- Driving wheel of a snake robot; the servo that turns it sits inside it.
- Datum: the servo horn's outer face. The horn is 22 mm across, with eight M2 threads on a 16 mm circle and a centre boss 8 across, 3 high.
- Behind the face, the servo reaches 42 mm from the axis up to 6.5 mm short of it, and its core, 24 mm wide, reaches 38 mm from the axis up to 3.3 mm short. A bracket reaches 46 mm from the axis, ending 23.5 mm behind.
- Rubber tyre: 100 outside, 93 bore, 14 wide, centred 14 mm behind the face, with twelve 5 mm pegs inside. It mustn't creep.
- A metal ring, 25 across and 2 thick, lies under the screw heads. Nothing may pass 5 mm outboard.
- A neighbouring wheel swings by: free radius 50 at 7 mm behind the face, falling evenly to 42 at 5 mm outboard.
- Loads: 3.1 N m, 55 N radial, 110 N sideways. Dry dust.
- 20 a year.

The servo needs a deep hollow and the passing wheel wants the outside rounded, so the wheel is a dish with a domed shoulder. Every surface but the holes is round, which makes it a turning job at 20 a year. I choose ABS because the tyre can be glued to it.

The web is 3 mm: with the 2 mm ring it uses all 5 mm outboard. An 8.1 mm bore centres it on the boss. At stall each of the eight screws carries 3.1 N m / (8 × 8 mm) = 48 N, or 8 MPa on the web even without friction. The dish is 89 inside and curves into the web at 10.5 radius, which clears the servo's corners.

The tyre seat is 94 across, so the tyre goes on stretched, between lips of 96. Twelve 5 mm holes take its pegs. Six 10 mm holes pierce the web. The 110 N side push on that web is still to be tested.

CAD program (build123d, mm):

```python
"""Driven wheel. It turns about z, with outboard up; the servo horn's outer face lies at z = 70."""

import math
from build123d import *

HUB_CIRCLE = 16
HUB_PILOT = 8
M2_CLEAR = 2.2
TYRE_W = 14
TYRE_SEAT = 94
LIP_D = 96
LIP_W = 1
PEG_D, PEG_L, PEG_COUNT = 5, 2, 12  # pegs key the bonded tyre to its rim
DRIVEN_TYRE_Z = 49
DISH_D, DISH_Z, DISH_T, DISH_FLAT_D, DOME_R = 89, 70, 3, 68, 15
LIGHT_D, LIGHT_CIRCLE, LIGHT_COUNT = 10, 50, 6
CUT = Mode.SUBTRACT


def plan(z):
    """Sketch plane (x, y) at height z; its normal is +z."""
    return Plane.XY.offset(z)


def polar(circle, angles):
    return [(circle / 2 * math.cos(math.radians(a)), circle / 2 * math.sin(math.radians(a))) for a in angles]


def rounds(plane, spots, d, length, mode=Mode.ADD):
    """Posts, or with CUT holes, from a plane along its normal."""
    with BuildSketch(plane) as circles:
        with Locations(*spots):
            Circle(d / 2)
    extrude(circles.sketch, amount=length, dir=plane.z_dir, mode=mode)


def tyre_seat(z):
    """Corners of a rim from its inner lip to its outer one, for a tyre that begins at z."""
    return [(LIP_D, z - LIP_W), (LIP_D, z), (TYRE_SEAT, z), (TYRE_SEAT, z + TYRE_W), (LIP_D, z + TYRE_W)]


def radial_planes(d, z, count):
    """Planes that touch a cylinder at even steps; their normals point outward."""
    return [Plane((x, y, z), x_dir=(0, 0, 1), z_dir=(x, y, 0)) for x, y in polar(d, range(0, 360, 360 // count))]


def peg_planes(z):
    return radial_planes(TYRE_SEAT, z, PEG_COUNT)


def peg_holes(tyre_z):
    for plane in peg_planes(tyre_z + TYRE_W / 2):
        rounds(plane, [(0, 0)], PEG_D, -2 * PEG_L, CUT)


WHEEL_FACE, HUB_BORE, DISH_R = DISH_Z + DISH_T, HUB_PILOT + 0.1, (DISH_D - DISH_FLAT_D) / 2
HUB_HOLES, LIGHT_HOLES = polar(HUB_CIRCLE, range(0, 360, 45)), polar(LIGHT_CIRCLE, range(0, 360, 360 // LIGHT_COUNT))

seat = tyre_seat(DRIVEN_TYRE_Z)
with BuildPart() as wheel:
    with BuildSketch(Plane.XZ):
        with BuildLine():
            rim = Polyline((DISH_D / 2, DISH_Z - DISH_R), (DISH_D / 2, seat[0][1]), *[(d / 2, z) for d, z in seat])
            dome = RadiusArc(rim @ 1, (DISH_FLAT_D / 2, WHEEL_FACE), -DOME_R)
            hub = Polyline(dome @ 1, (HUB_BORE / 2, WHEEL_FACE), (HUB_BORE / 2, DISH_Z), (DISH_FLAT_D / 2, DISH_Z))
            RadiusArc(hub @ 1, rim @ 0, DISH_R)
        make_face()
    revolve(axis=Axis.Z)
    rounds(plan(DISH_Z), HUB_HOLES, M2_CLEAR, DISH_T, CUT)
    rounds(plan(DISH_Z), LIGHT_HOLES, LIGHT_D, DISH_T, CUT)
    peg_holes(DRIVEN_TYRE_Z)

result = wheel.part
```
